Mains cables of a three-phase pump motor end in a box on the side of its housing. This part is the box without its lid.

Datum: the centre of the housing's seat; x along the shaft, y across, z outward.

- Housing: M4 screws at (±23.5, ±32); an earth post 8.4 mm thick at (−4, −32); leads emerge through a metal-edged window, 12 × 24 mm, at (−28.5, 0).
- Terminal board: 49 × 54.6 mm, centred at (1, 0), with M4 screws into the housing at (7, −32) and (−8, 32).
- Leads loop up to z = 27.
- Room: 41 mm either way along x.
- One M20 x 1.5 cable entry facing each way along y.
- Lid: gasketed, held by four 3.5 mm tapping screws.
- IP54; 460 V; flame-retardant; air 40 °C.
- 10,000 a year.

Live terminals call for an insulating, flame-retardant material, here glass-filled PBT to V0, injection moulded. The box is 80 mm square and 28 mm deep, with 3 mm walls and a 2.5 mm floor.

The lid's screws go into posts in the four corners, at ±34 mm, clear of the board. Each post is cored from below to keep its section thin. The core stops 2 mm short of the screw hole, so no water can pass through.

Three millimetres of wall would hold only two turns of an M20 x 1.5 thread. A round boss on each side brings that to about 5.5 mm, or more than three turns. Slides form the two entries, which are then tapped.

The floor's lead opening is 11 × 23 mm, half a millimetre smaller all round than the housing's window, so at the seat the leads rest on plastic and not on the metal edge. A 9 mm hole lets the earth post through.

CAD program (CadQuery, mm):

```python
"""Terminal box."""

import cadquery as cq

BOX_W = 80
BOX_R = 5
BOX_H = 28
BOX_T = 2.5
PLUG_X, PLUG_Z, PLUG_D, PLUG_HEAD, PLUG_L = 17, 14, 20, 25, 7  # cable entries M20 x 1.5
LID_SCREWS = [(x, y) for x in (-34, 34) for y in (-34, 34)]
BOSS_Y = 32
BOX_SCREWS = [(x, y) for x in (-23.5, 23.5) for y in (-BOSS_Y, BOSS_Y)]
BOARD_SCREWS = [(7, -BOSS_Y), (-8, BOSS_Y)]
EARTH = (-4, -BOSS_Y)
LEAD_X, LEAD_L, LEAD_W = -28.5, 12, 24
M4_CLEAR = 4.5


def box_opening():
    """Inside the wall and the four corner posts."""
    return (
        cq.Sketch()
        .rect(BOX_W - 2 * BOX_T - 1, BOX_W - 2 * BOX_T - 1)
        .rarray(BOX_W, BOX_W, 2, 2)
        .rect(21, 21, mode="s")
        .reset()
        .vertices(cq.selectors.BoxSelector((-30, -30, -1), (30, 30, 1)))
        .fillet(4.5)
        .reset()
    )


# outer end of each cable entry and the direction into the box
PLUGS = [
    (cq.Vector(PLUG_X, s * (BOX_W / 2 + 2.5), PLUG_Z), cq.Vector(0, -s, 0))
    for s in (-1, 1)
]


def box_outside():
    outline = cq.Sketch().rect(BOX_W, BOX_W).vertices().fillet(BOX_R).reset()
    box = (
        cq.Workplane("XY", origin=(0, 0, BOX_H))
        .placeSketch(outline)
        .extrude(-BOX_H, taper=1)
    )
    for end, inward in PLUGS:
        box = box.union(
            cq.Solid.makeCone(PLUG_HEAD / 2, PLUG_HEAD / 2 + 0.3, 4, end, inward)
        )
    # the corner posts are cored from below
    for x, y in LID_SCREWS:
        box = box.cut(cq.Solid.makeCone(3.2, 2.9, BOX_H - 12, cq.Vector(x, y, 0)))
    return box


def box_inside():
    room = (
        cq.Workplane("XY", origin=(0, 0, BOX_H))
        .placeSketch(box_opening())
        .extrude(BOX_T - BOX_H, taper=1)
    )
    lead = (
        cq.Workplane("XY", origin=(LEAD_X, 0, 0))
        .rect(LEAD_L - 1, LEAD_W - 1)
        .extrude(BOX_T)
        .edges("|Z")
        .fillet(3)
    )
    screws = (
        cq.Workplane("XY")
        .pushPoints(BOX_SCREWS + BOARD_SCREWS)
        .circle(M4_CLEAR / 2)
        .extrude(BOX_T)
    )
    earth = cq.Workplane("XY").pushPoints([EARTH]).circle(9 / 2).extrude(BOX_T)
    room = room.union(lead).union(screws).union(earth)
    for x, y in LID_SCREWS:
        room = room.union(
            cq.Solid.makeCone(1.35, 1.5, 10, cq.Vector(x, y, BOX_H - 10))
        )
    return room


box = box_outside().cut(box_inside())
for end, inward in PLUGS:
    box = box.cut(cq.Solid.makeCylinder(PLUG_D / 2, PLUG_L, end, inward))

result = box
```
